- Keeps a thin splash cover at a fixed distance from a brush's bearing door.
- From the door's outer face to the cover's inner face: 48 mm.
- Two stand behind each cover, each round an M5 screw that passes through the 2 mm cover and threads into the door. Allow 3 kN of clamping force from each screw.
- The cover's edge is 12 mm from the screw's centre.
- A sideways knock of 100 N on the cover is shared by both.
- Splashed with water and detergent.
- 800 a year.

A sleeve round the screw is enough: the screw pulls, the sleeve pushes back. Aluminium tube of 12 mm with a 3 mm wall is a stock size, so the part is sawn to 48 mm and tumbled to take off the burrs. It is left uncoated, so strong detergent may dull it.

The 6 mm bore slips over an M5 screw. The ring's 85 mm² takes 3 kN at 35 MPa.

The outside diameter matters for knocks. Half of 100 N at 48 mm gives 2.4 Nm at the door. With 3 kN of clamping the joint opens only at about 5.6 Nm, so the cover stays firm. The sleeve's edge is still 6 mm inside the cover's.

The model, in CadQuery:

```python
"""Idler spacer."""

import cadquery as cq

CHEEK_T = 5
GUARD_GAP = 53

bore = 6
d = 12
h = GUARD_GAP - CHEEK_T

result = cq.Workplane("XY").circle(d / 2).circle(bore / 2).extrude(h)
```
